This piece joins a humanoid robot's torso, about 16 kg with head and arms, to its waist drive. Datum: centre of the drive's output face, x forward, z up.

The output has a 66 mm pilot, six M4 threads on a 48 mm circle (the first 30° from forward, all beginning 6 mm below the face), a 4 mm dowel 24 mm behind the centre and a 30 mm bore, from which a cable runs forward. Two upright plates carry the torso. Their inner faces are at x = 28.3 and −52.3, their feet stand at z = 8.5, and each has M4 threads from below, 5 mm outward of its inner face, at y = ±24 and ±40. In the middle of each foot an arch, 12 mm wide and 9 mm high, lets the cable through. A battery, 80 × 120 mm, rests between them at z = 10. A hardened 6 × 14 mm pin at x = −47 must reach down to z = −6.5 as the end stop, against 88 N m. A fixed ring, 87 mm across, lies under the piece at z = −1.5; its lug, which reaches 49.5 mm from the centre, meets the pin from there down. 1,000 a year.

Everything meets here within about 11 mm of height, so one milled 7075-T6 plate does it all. It is 100.6 × 92 mm.

The middle stands 1.5 mm above two rebates. The upright plates sit against these steps, which place them fore and aft and take the loads that way off their screws; the battery rests on the middle. Sideways the screw holes place the plates to 0.25 mm, and friction holds them: at the stop's 88 N m each plate pushes with 88 / 0.0906 = 0.97 kN, and its four screws, tightened to 4 kN each, hold 4 × 4 × 0.15 = 2.4 kN.

Below, a 1 mm recess takes the drive's pilot. The six output screws are sunk from above and clamp 5 mm of metal, so the battery lies flat over them. The eight plate screws go in from below, in counterbores 4.5 mm deep. Their 4 mm heads must not stand out, as the fixed ring passes only 0.5 mm away.

The stop pin carries 88 / 0.047 = 1.9 kN. It sits 8.5 mm deep in a press fit, a mean pressure of 37 MPa. The lug pushes about 3 mm below the piece, so the pin also tips, and the pressure at the hole's mouth rises to 37 × (1 + 6 × 7.25 / 8.5) = 226 MPa; 7075-T6 yields at about 500. An 8 mm slot leads the cable forward from the bore, and passes between two screws.

The part in build123d (millimetres):

```python
"""Torso floor. Sits on the waist flange; the two plates stand in its rebates.

Drawn from the robot's hip axis: the centre of the drive's output face lies at z = 114."""

import math
from types import SimpleNamespace
from build123d import *

WAIST_Z = 114  # face of the waist flange above the hip axis
SMALL = SimpleNamespace(
    name="Small", outside=56, gear_end=22, spigot=50, ring=42, ring_bore=38, pin_screw=3, pin_angles=(30, 150, 270), nut_thread=50, nut_chamfer=2.5, nut_metal="aluminium 7075-T6",
    roller_bore=35, roller=46, roller_wide=5, flange=40, flange_thick=5, flange_bore=17, flange_circle=27, screw=3, flange_grip=9, seat=3, lip=38, dowel_in=3, wave_strip=0.25, wave_free=1.4, seal_wide=2,
    stator=50, stator_bore=30, hub=24, bearing="6801", journal=12, ball=21, boss=23.4, sun_stub=10, tube=7, rear_circle=50, rear_angles=(45, 135, 225, 315),
    rear_seat=3.5, rear_grip=4.5, thick_rear=5.5, thick_seat=7, board=44, board_hole=10, ledge=34, pin_circle=39, magnet=21, slot=6, window=42,
    phases=(-123, -83, -43), bridge=30.8, bridge_wide=4, thermistor=(138, 145), board_screws=(-150, 30), cover_edge=7.5, collar=5.2, clips={180: "thin", 0: "thin"})
LARGE = SimpleNamespace(
    name="Large", outside=84, gear_end=27, spigot=77, ring=70, ring_bore=63, pin_screw=4, pin_angles=(30, 90, 150, 210, 270, 330), nut_thread=80, nut_chamfer=0.8, nut_metal="alloy steel 42CrMo4",
    roller_bore=60, roller=76, roller_wide=8, flange=66, flange_thick=6, flange_bore=30, flange_circle=48, screw=4, flange_grip=11, seat=5, lip=64, dowel_in=5, wave_strip=0.3, wave_free=1.6, seal_wide=3,
    stator=75, stator_bore=55, hub=47, bearing="6803", journal=17, ball=26, boss=30, sun_stub=14, tube=10, rear_circle=75, rear_angles=(30, 90, 150, 210, 270, 330),
    rear_seat=4, rear_grip=6, thick_rear=10, thick_seat=9, board=66, board_hole=13, ledge=55, pin_circle=60, magnet=24, slot=8, window=62,
    phases=(-130, -88, -46), bridge=49, bridge_wide=6, thermistor=(150, 155), board_screws=(-155, 45), cover_edge=10, collar=5, clips={})
ROLLER_FRONT = 3
PILOT = 1
RING_PROUD = 0.4
STATOR_LONG = 20
BALL_WIDE = 5
REAR_COVER = 1
WAVE_ROOM = 1
FLANGE_ANGLES = (30, 90, 150, 210, 270, 330)
PIN_FIT = 0.02
for u in (SMALL, LARGE):
    u.roller_back = ROLLER_FRONT + u.roller_wide
    u.stator_front = u.gear_end + 2
    u.nose, u.nut_back = ROLLER_FRONT + RING_PROUD, u.roller_back + 2
    u.nose_back = u.nut_back + 0.5
    u.joint = u.nose_back + 2.5
    u.pin_depth = u.gear_end - 3.25
    u.front_ball = u.gear_end + 1 + WAVE_ROOM + BALL_WIDE
    u.wall_front = u.stator_front + STATOR_LONG + 0.5
    u.wall_back = u.wall_front + 1.5
    u.board_depth = u.wall_back + 3.6
    u.tube_end = u.wall_back + 3.2
    u.carrier_front = u.flange_thick
    u.rim = u.wall_back + 8
    u.long = u.rim + REAR_COVER
CLEARANCE = {2: 2.2, 2.5: 2.7, 3: 3.4, 4: 4.5, 5: 5.5}
COUNTERBORE = {3: 6.2, 4: 8, 5: 9.5}
X = Vector(1, 0, 0)
Z = Vector(0, 0, 1)


def facing(origin, z_dir, x_dir=None):
    return Plane(origin, x_dir=x_dir, z_dir=z_dir).location


def circle_of(diameter, angles, z=0):
    return [Rot(0, 0, a) * Pos(diameter / 2, 0, z) for a in angles]


def rod(at, diameter, low, high):
    return at * Solid.make_cylinder(diameter / 2, high - low, Plane.XY.offset(low))


def block(x0, x1, y0, y1, z0, z1):
    return Solid.make_box(x1 - x0, y1 - y0, z1 - z0, Plane((x0, y0, z0)))


def drill(places, diameter, deep, above=0):
    """Holes down the z axis of each place."""
    add([rod(at, diameter, -deep, above) for at in places], mode=Mode.SUBTRACT)


FLIP = Rot(180, 0, 0)


def dowel_place(u):
    return Pos(-u.flange_circle / 2, 0, 0)


WAIST_UNIT = facing((0, 0, WAIST_Z), Z, X)
DOWEL_SLIP = 0.02
STOP_PIN = 6
STOP_PIN_LONG = 14
STOP_PIN_R = 47
STOP_PIN_AT = Pos(-STOP_PIN_R, 0, WAIST_Z - PILOT) * FLIP
BATTERY_AT = Pos(-12, 0, 124)
CAGE_BACK = -57.3
CAGE_FRONT = 33.3
CAGE_HALF = 46
CAGE_WALL = 5
CAGE_FOOT = 122.5
POST = 5
PLATE_PLACES = [Pos(), Pos(CAGE_BACK + CAGE_FRONT, 0, 0) * Rot(0, 0, 180)]
FOOT_BOLTS = [Pos(CAGE_FRONT, y, CAGE_FOOT - 5) * FLIP for y in (-40, -24, 24, 40)]


def lobes(*circles):
    """A face round circles (x, y, radius), given counterclockwise."""
    edges, sides = [], []
    for (x0, y0, r0), (x1, y1, r1) in zip(circles, circles[1:] + circles[:1]):
        sides.append(math.atan2(y1 - y0, x1 - x0) - math.acos((r0 - r1) / math.hypot(x1 - x0, y1 - y0)))
    on = lambda c, a: (c[0] + c[2] * math.cos(a), c[1] + c[2] * math.sin(a))
    for k, c in enumerate(circles):
        a, b = sides[k - 1], sides[k]
        edges += [Edge.make_three_point_arc(on(c, a), on(c, a + (b - a) % math.tau / 2), on(c, b)), Edge.make_line(on(c, b), on(circles[(k + 1) % len(circles)], b))]
    return Face(Wire(edges))


def figure(*corners):
    """A face with corners (x, y) or (x, y, radius)."""
    face = Face(Wire.make_polygon([c[:2] for c in corners]))
    for x, y, radius in (c for c in corners if len(c) == 3):
        face = face.fillet_2d(radius, [face.vertices().sort_by_distance((x, y, 0))[0]])
    return face


def oblong(x0, x1, y0, y1, radius):
    return figure((x0, y0, radius), (x1, y0, radius), (x1, y1, radius), (x0, y1, radius))


def prism(at, face, low, high):
    return at * Solid.extrude(Pos(0, 0, low) * face, (0, 0, high - low))


def along_z(face, z0, z1):
    return prism(Pos(), face, z0, z1)


def cut(*tools):
    add(list(tools), mode=Mode.SUBTRACT)


def flange_face(u, at, seat, slot=0, sunk=0, sunk_angles=FLANGE_ANGLES):
    """What a link needs to sit on an output flange: pilot, dowel, six screws and the cable's way."""
    cut(rod(at, u.flange, -PILOT - 0.01, 0))
    drill([at], u.flange_bore - 1, 0.5, seat + sunk)
    drill([at * spot for spot in circle_of(u.flange_circle, FLANGE_ANGLES)], CLEARANCE[u.screw], 0.5, seat + sunk)
    drill([at * dowel_place(u)], u.screw + DOWEL_SLIP, 0.5, seat + sunk)
    if sunk:
        drill([at * spot for spot in circle_of(u.flange_circle, sunk_angles, seat)], COUNTERBORE[u.screw], 0, sunk)
    if slot:
        cut(prism(at, lobes((0, 0, u.slot / 2), (slot, 0, u.slot / 2)), -PILOT - 0.01, seat + sunk))


with BuildPart() as p:
    add([along_z(oblong(CAGE_BACK - POST, CAGE_FRONT + POST, -CAGE_HALF, CAGE_HALF, 4), WAIST_Z - PILOT, CAGE_FOOT), block(CAGE_BACK + CAGE_WALL, CAGE_FRONT - CAGE_WALL, -CAGE_HALF, CAGE_HALF, WAIST_Z, BATTERY_AT.position.Z)])
    flange_face(LARGE, WAIST_UNIT, LARGE.seat, slot=31, sunk=BATTERY_AT.position.Z - WAIST_Z - LARGE.seat)
    bolts = [plate * at for plate in PLATE_PLACES for at in FOOT_BOLTS]
    drill(bolts, CLEARANCE[4], 8)
    drill(bolts, COUNTERBORE[4], 0, 8)
    drill([STOP_PIN_AT], STOP_PIN - PIN_FIT, STOP_PIN_LONG)

result = p.part
```
